The roof of a gel imager's plastic cover has a shallow recess with an opening in its floor, and a panel has to close it. Measured from the recess's front edge, the recess is 238 mm wide at the front, 301 mm at 72 mm back and 318 mm at its rear edge, 302 mm back. It is 1.5 mm deep. Its floor follows the roof, which climbs at 6.5° in front and at 1° behind, blended by a 900 mm radius. The opening starts 29 mm back, is 200 mm wide there, and narrows to 120 mm at 224 mm back. Nothing is mounted on the panel and nobody lifts by it, but it is wiped with water, 70% ethanol and dilute bleach. Mains is inside the cabinet. 1,500 are needed a year.

A curved cover over a 200 mm wide opening, with mains below, is moulded in PC-ABS V0. It is an even 3 mm thick and follows the roof's curve, so it lies on the recess floor all round the opening. That ledge is at least 29 mm wide in front and 78 mm behind, ample for bonding, and no screw shows or leaves a hole for liquid.

In a recess 1.5 mm deep, a 3 mm panel stands 1.5 mm proud. Its upper edges are therefore chamfered 1 mm, so that a cloth runs over them. The outline is 0.6 mm smaller than the recess on every side, which lets the panel drop in despite moulding scatter. With no ribs, bosses or holes, the tool simply opens upward and needs no side cores.

The part in CadQuery (millimetres):

```python
"""Top panel.

The shell is the imager's plastic cover. x = 0 is its middle, y runs to the rear and z up;
the recess's front edge is at y = 105.5.
"""

from math import cos, radians, sin
import cadquery as cq

WALL = 3
EDGE = 8
CHIN, SLOPE, BROW = (2, 166.5), 60, 200.5  # the shell's sloping front rises from the chin to the brow, where the roof starts
SHELL_PROFILE = (
    (20, 6.5, 0),
    (500, 0, 0),
    (500, 355, 0),
    (185, 349.5, 900),
    (CHIN[0] + BROW * cos(radians(SLOPE)), CHIN[1] + BROW * sin(radians(SLOPE)), EDGE),
    (*CHIN, 0),
)
TOP = ((119, 105.5, 6), (153, 178, 120), (159, 408, 14))
TOP_REBATE = 1.5


def outline(plane, points, half=False, grow=0):
    """A closed outline through counterclockwise (u, v, radius) corners, rounded and then grown."""
    points = [*points, *((-u, v, r) for u, v, r in points[::-1] if half)]
    corners = [cq.Vector(u, v) for u, v, r in points]
    path = plane
    for i, (u, v, r) in enumerate(points):
        before = (corners[i] - corners[i - 1]).normalized()
        after = (corners[(i + 1) % len(corners)] - corners[i]).normalized()
        # outward normals of the two sides that meet here
        n1 = cq.Vector(before.y, -before.x)
        n2 = cq.Vector(after.y, -after.x)
        miter = (n1 + n2) * (1 / (1 + n1.dot(n2)))
        if r:
            centre = corners[i] - miter * r
            start = centre + n1 * (r + grow)
        else:
            start = corners[i] + miter * grow
        path = path.lineTo(start.x, start.y) if i else path.moveTo(start.x, start.y)
        if r:
            path = path.threePointArc(
                centre + miter.normalized() * (r + grow),
                centre + n2 * (r + grow),
            )
    return path.close()


def shell_body(inset=0):
    """The shell's side profile, extruded; inset gives the faces that lie so far inside it."""
    return outline(cq.Workplane("YZ", origin=(-250, 0, 0)), SHELL_PROFILE, grow=-inset).extrude(500)


def make_top_panel():
    panel = (
        outline(cq.Workplane("XY", origin=(0, 0, 320)), TOP, True, -0.6)
        .extrude(60)
        .intersect(shell_body(TOP_REBATE - WALL))
    )
    # the rim of the upper face, without the seams that cross it
    panel = (
        panel.edges()
        .filter(lambda e: e.Center().z > 340)
        .filter(lambda e: abs(e.Center().x) > 1 or not 115 < e.Center().y < 400)
        .chamfer(1)
    )
    return panel.cut(shell_body(TOP_REBATE))


result = make_top_panel()
```
